- Holds and guides the wedge that caps a pump's flow, on top of the housing.
- Datum is the housing's seat, 40 mm across. Its port is M27 x 2, opened to 27.2 mm for the first 4 mm, with a 24 x 2 O-ring.
- The wedge is a 19.92 mm round bar. Its upper end stands 13 mm above the seat when the flow is not capped, and must not rise further. It moves 13.75 mm down. Its O-ring sits 7.6 mm below that end.
- A gland with an M16 x 1.5 thread 10 mm long and a 21 mm hexagon closes the top and carries the screw that pushes the wedge.
- With the flow capped at 350 bar, the wedge pushes up through screw and gland with about 9 kN.
- The case holds oil at 2 bar, also when the screw is out.
- 2,000 a year.

The wedge goes in from below and the gland from above, so this is a tube with a shoulder between them. The 20 mm bore ends 13 mm above the seat. There the hole narrows to 14.5 mm, and the shoulder keeps the wedge in, and the oil with it, when the screw is removed.

The bore runs 14 mm down into the port, with a 2 mm entry cone. At its lowest, the wedge's O-ring lies 8.3 mm below the seat, still in the straight part.

The gland's pull goes down to the M27 thread through the neck, the thinnest place on that path: 24 mm outside, 20 inside, a 2 mm wall. 9 kN / 138 mm² gives 65 MPa, before tightening. Free-cutting steel takes that, so the body is turned and blackened.

The hexagon is 32 mm across, and its 37 mm corners stay on the 40 mm seat. A recess 27 mm wide and 1 mm deep in the top gives the gland a square face.

The part in CadQuery (millimetres):

```python
"""Stop body."""

from math import sqrt
import cadquery as cq

STOP_SEAT_Z = 180
SERVO_ARM = 109.5
SERVO_Z = SERVO_ARM
SERVO_SKIRT_R = 17.5
STOP_HEX = 32
STOP_H = 28
GLAND_D, GLAND_PITCH, GLAND_L, STOP_TURNS = 16, 1.5, 10, 11  # eleven turns halve the displacement
WEDGE_D = 20
WEDGE_L = 52
SET_PITCH = 1.25
LARGE_STUD = 27
STUD_L = 14
STUD_NECK_L = 4
STUD_UNDERCUT = 1.5
STOP_TRAVEL = STOP_TURNS * SET_PITCH
STOP_TIP_Z = SERVO_Z + SERVO_SKIRT_R + STOP_TRAVEL + 0.3


def stud(d, length=STUD_L):
    """Threaded stud with an O-ring neck."""
    neck_r = d / 2 - STUD_UNDERCUT
    return [
        (d / 2 - 1.5, -length),
        (d / 2, 1.5 - length),
        (d / 2, -STUD_NECK_L),
        (neck_r, -STUD_NECK_L),
        (neck_r, 0),
    ]


def hex_blank(flats, h):
    """Round blank of a hexagon head, chamfered on top."""
    r = flats / sqrt(3) + 0.1
    return [(r, 0), (r, h - 1.6), (flats / 2 - 0.5, h)]


def turned(outline):
    """Solid of revolution about z under an outline."""
    points = [(0, outline[0][1]), *outline, (0, outline[-1][1])]
    return cq.Workplane("XZ").polyline(points).close().revolve(360, (0, 0, 0), (0, 1, 0))


def hexagon(flats, z0, z1):
    return cq.Workplane("XY", origin=(0, 0, z0)).polygon(6, 2 * flats / sqrt(3)).extrude(z1 - z0)


TOP = STOP_H + 1
GLAND_PORT = [
    (27 / 2, TOP),
    (27 / 2, TOP - 1),
    (GLAND_D / 2, TOP - 1),
    (GLAND_D / 2, TOP - GLAND_L - 4),
    ((GLAND_D - GLAND_PITCH) / 2, TOP - GLAND_L - 4),
    ((GLAND_D - GLAND_PITCH) / 2, TOP - GLAND_L - 7),
]

STOP_BORE = [(WEDGE_D / 2 + 0.7, -STUD_L), (WEDGE_D / 2, 2 - STUD_L), (WEDGE_D / 2, STOP_TIP_Z + WEDGE_L - STOP_SEAT_Z)]

result = (
    turned(stud(LARGE_STUD) + hex_blank(STOP_HEX, TOP))
    .intersect(hexagon(STOP_HEX, -STUD_L, TOP))
    .cut(turned(STOP_BORE))
    .cut(turned(GLAND_PORT))
)
```
